Behind the pelvis of a tethered robot sit two circuit boards, 110 × 54 mm, centred at x ±60, z 54. They need a guard that lets warm air out and also receives the tether. Seen from behind, with the middle of the hip axes as datum, six M4 posts end in one plane at x ±122, z 29 and 89, and at x ±28, z 137. Two 42 mm motors pass through that plane at x ±77, z 122. The tether arrives as three cables with panel sockets threaded M25, M20 and M16, whose flanges are 6 mm larger than their threads. A tug of 100 N must go into an M8 eye bolt and not into the sockets. One is made a year, for indoor use.

The motors decide the outline. A full rectangle would hit them, so the plate is 256 mm wide up to z 96 and only 100 mm wide from there to z 144. That leaves about 5 mm below each motor and 6 mm beside it.

The three sockets sit in the middle: M25 at the top, M20 and M16 below it at x −22 and 22. The eye bolt's 8.4 mm hole is lower, at z 40, so that the cable grip pulls beneath the plugs.

The tug sets the thickness. Taking only the lower strip between the outer posts, 100 N × 244 mm / 4 = 6.1 N m on a net section of 65.6 × 3² / 6 = 98 mm³ gives 62 MPa, well within 5052-H32 at 3 mm. Four slots of 56 × 5 mm before each board let the heat out. It is one flat laser-cut sheet, held by six button screws.

CAD program (build123d, mm):

```python
"""Pelvis cover. Guards the hip boards, and carries the tether's sockets and the eye for its cable grip. y is up, the brief's z; the posts end on z = 0, and +z is outside."""

import math
from collections import namedtuple
from build123d import *

CLEARANCE = {2: 2.4, 3: 3.4, 4: 4.5, 5: 5.5, 6: 6.6}  # ISO 273 medium
Tether = namedtuple("Tether", "d pitch flats nut x z")  # three sizes, so that no plug goes into another's socket
TETHERS = {"power": Tether(25, 1.5, 30, 3.5, 0, 114), "logic": Tether(20, 1, 24, 3, -22, 80), "camera": Tether(16, 1, 19, 2.5, 22, 80)}
TETHER_EYE_Z = 40
REAR_COVER = (128, 22, 96, 50, 144)
REAR_COVER_T = 3
REAR_POSTS = [(s * x, z) for s in (-1, 1) for x, z in ((122, 29), (122, 89), (28, 137))]
HIP_BOARD = (60, 54)


def polar(r, angle):
    return Vector(r * math.cos(math.radians(angle)), r * math.sin(math.radians(angle)))


def both(*points):
    """Places and their mirror images."""
    return [(s * x, *rest) for s in (-1, 1) for x, *rest in points]


def around(*circles):
    """The face that a string drawn anticlockwise round circles (x, y, r) encloses; r 0 is a corner, r < 0 a hollow blend."""
    normals = []
    for a, b in zip(circles, circles[1:] + circles[:1]):
        dx, dy = b[0] - a[0], b[1] - a[1]
        normals.append(math.degrees(math.atan2(dy, dx) - math.acos(round((a[2] - b[2]) / math.hypot(dx, dy), 12))))
    edges = []
    for k, (x, y, r) in enumerate(circles):
        before, after, (u, v, s) = normals[k - 1], normals[k], circles[(k + 1) % len(circles)]
        turn = (after - before) % 360 if r > 0 else -((before - after) % 360)
        if r:
            edges.append(Edge.make_three_point_arc(*(Vector(x, y) + polar(r, before + turn * f) for f in (0, 0.5, 1))))
        start, end = Vector(x, y) + polar(r, after), Vector(u, v) + polar(s, after)
        if (end - start).length > 0.001:
            edges.append(Edge.make_line(start, end))
    return Face(Wire(edges))


def outline(*corners):
    """A polygon through corners (x, y) or (x, y, fillet radius), anticlockwise."""
    circles = []
    for k, c in enumerate(corners):
        p, r = Vector(*c[:2]), c[2] if len(c) > 2 else 0
        a, b = ((Vector(*corners[j][:2]) - p).normalized() for j in (k - 1, (k + 1) % len(corners)))
        centre = p + (a + b).normalized() * (r / math.sin(math.radians(a.get_angle(b)) / 2))
        circles.append((centre.X, centre.Y, math.copysign(r, b.cross(a).Z)))
    return around(*circles)


wide, bottom, step, narrow, top = REAR_COVER
side = [(wide, bottom, 5), (wide, step, 5), (narrow, step, 5), (narrow, top, 8)]
with BuildPart() as cover:
    with BuildSketch():
        add(outline(*side, *[(-x, z, r) for x, z, r in side[::-1]]))
        with Locations(*REAR_POSTS):
            Circle(CLEARANCE[4] / 2, mode=Mode.SUBTRACT)
        for t in TETHERS.values():
            with Locations((t.x, t.z)):
                Circle(t.d / 2 + 0.1, mode=Mode.SUBTRACT)
        with Locations((0, TETHER_EYE_Z)):
            Circle(8.4 / 2, mode=Mode.SUBTRACT)
        with Locations(*both((HIP_BOARD[0] + 16, HIP_BOARD[1] + 4))):
            with GridLocations(1, 11, 1, 4):
                SlotOverall(56, 5, mode=Mode.SUBTRACT)  # vents
    extrude(amount=REAR_COVER_T)

result = cover.part
```
